- Keeps a focusing lens in its barrel, and must come out again whenever the lens is changed.
- Lens: brittle zinc selenide, 20 mm across, lying against a shoulder above it. A rubber ring, 17 mm inside and 1.5 mm thick, goes between lens and this part and should be squeezed to 1.2 mm.
- Barrel: thread M22 x 1, open at the bottom. Measured up from its lower end, the lens begins at 14 mm.
- The nozzle screws into the same thread and fills its first 7 mm.
- Laser beam: 16 mm across at the lens, narrowing to a focus 50.8 mm away. Nothing may stand in it.
- Access: from below, with the nozzle off, using a flat key.
- Air of up to 6 bar surrounds the part and presses the lens onto its shoulder.
- Quantity: 200 a year.

The ring has to fit between nozzle and lens. With the rubber squeezed to 1.2 mm, its top lies at 12.8 mm and the nozzle ends at 7 mm, so 5.8 mm is free. A ring 4 mm high leaves 1.8 mm, and the nozzle can't push it against the lens.

It is turned from aluminium bar with an M22 x 1 thread outside, then slotted and anodised. The 17 mm bore clears the 16 mm beam by 0.5 mm all round where the beam is widest. It also leaves a flat face under the whole width of the rubber ring, which covers 17 to 20 mm.

The rubber, squeezed by 0.3 mm, holds the lens with a soft, even pressure; metal on brittle zinc selenide could chip it. A slot 2 mm wide and 1 mm deep across the lower face takes the key. Chamfers of 0.6 mm at both ends help the thread to start.

The model, in CadQuery:

```python
"""Lens ring. z = 0 is its upper face, which lies 12.8 mm above the barrel's lower end; the key slot is at the bottom."""

import cadquery as cq

KEY_SLOT = (2, 1)
BARREL_BORE = 17
BARREL_THREAD = 22
LENS_RING_L = 4

r, bore, c = BARREL_THREAD / 2, BARREL_BORE / 2, 0.6
ring = (
    cq.Workplane("XZ")
    .polyline([(bore, -LENS_RING_L), (r - c, -LENS_RING_L), (r, c - LENS_RING_L), (r, -c), (r - c, 0), (bore, 0)])
    .close()
    .revolve(360, (0, 0), (0, 1))
)
key_slot = (
    cq.Workplane("XY", origin=(0, 0, -LENS_RING_L))
    .box(BARREL_THREAD + 2, *KEY_SLOT, centered=(True, True, False))
)

result = ring.cut(key_slot)
```
